Old screws drop into a drawer under each of the robot's two screw boxes; this is the tray behind the drawer's front. Datum is the middle of the front's rear face, at the box floor, with y to the rear. The box is 104 wide and 73 high inside, and its back wall stands at y = 164 and stops the drawer. The front is a separate 8 mm plate that takes one M4 screw from inside the tray at z = 40. Steel M3 and M4 screws fall through a 26 mm hole in the lid, centred at y = 73. The operator pulls the drawer out by a knob many times a day, and it shouldn't droop when it is half open. There are no slides. 400 trays a year, please.

With no slides, the tray has to guide itself in the box. I make it 103 mm wide, so it has 0.5 mm each side, and give it side walls 72 mm high. They run 1 mm under the lid, and when the drawer is half open they meet the lid and hold it nearly level. A side that leans out by 1° is 1.3 mm out at the top and rubs on the box, so I lean the sides in by 1°. The drawing holds them to ± 1°, which is usual bending accuracy, and to 103.5 mm at most over the coated sides. That allows 0.2 mm for the coating and 0.3 mm for the bends, and leaves at least 0.25 mm each side.

It is one blank of 1 mm DC01 steel, laser-cut and bent four times. The front wall is 50 mm high, which leaves 10 mm of metal above the screw's centre. The rear wall is 25 mm high and meets the box's back wall when the drawer is shut.

The corners stay open, with gaps of about 2 mm. An M3 screw can't get through, so welding would gain nothing. Black powder coating protects the steel from sliding wear and falling screws. Laser-cut edges are sharp, and fingers reach in past them for the screws, so a note on the drawing has all edges broken by 0.3 mm before coating.

CAD program (CadQuery, mm):

```python
"""Drawer tray. Catches the screws. Its sides run close under the lid and keep it level"""

import math
import cadquery as cq

CLEARANCE = {2.5: 2.9, 3: 3.4, 4: 4.5, 5: 5.5, 6: 6.6, 8: 9}
FLAG_T = 1
DRAWER_FRONT, TRAY, KNOB_Z = (103, 8, 72), (103, 164, 50), 40
SIDE_LEAN = 1  # degrees inward, give or take 1, and at most 103.5 over the coated sides: outward they would rub on the box
# All edges are broken by 0.3 before coating, by a note on the drawing

wide, long, high = TRAY
t, side = FLAG_T, DRAWER_FRONT[2]
angle = math.radians(SIDE_LEAN)
lean = (side - t) * math.tan(angle)  # at the top of each side

# Floor with the front and the back
ends = (
    cq.Workplane("YZ")
    .polyline([
        (0, high), (0, 0), (long, 0), (long, high / 2),
        (long - t, high / 2), (long - t, t), (t, t), (t, high),
    ])
    .close()
    .extrude((wide - 4 * t - 1) / 2, both=True)
)
ends = ends.edges("|X").filter(lambda e: abs(e.Center().z - t) < 0.001).fillet(t)
ends = ends.edges("|X").filter(lambda e: abs(e.Center().z) < 0.001).fillet(2 * t)

# Floor with the two leaning sides
foot = wide / 2 - t
top = foot - lean
outer_foot = foot + t * math.cos(angle) / (1 - math.sin(angle))
outer_top, outer_side = top + t * math.cos(angle), side + t * math.sin(angle)
sides = (
    cq.Workplane("XZ", origin=(0, long - 2 * t - 0.5, 0))
    .polyline([
        (-outer_top, outer_side), (-outer_foot, 0), (outer_foot, 0), (outer_top, outer_side),
        (top, side), (foot, t), (-foot, t), (-top, side),
    ])
    .close()
    .extrude(long - 4 * t - 1)
)
sides = sides.edges("|Y").filter(lambda e: abs(e.Center().z - t) < 0.001).fillet(t)
sides = sides.edges("|Y").filter(lambda e: abs(e.Center().z) < 0.001).fillet(2 * t)

knob_hole = cq.Workplane("XZ").center(0, KNOB_Z).circle(CLEARANCE[4] / 2).extrude(-t)

result = ends.union(sides).cut(knob_hole)
```
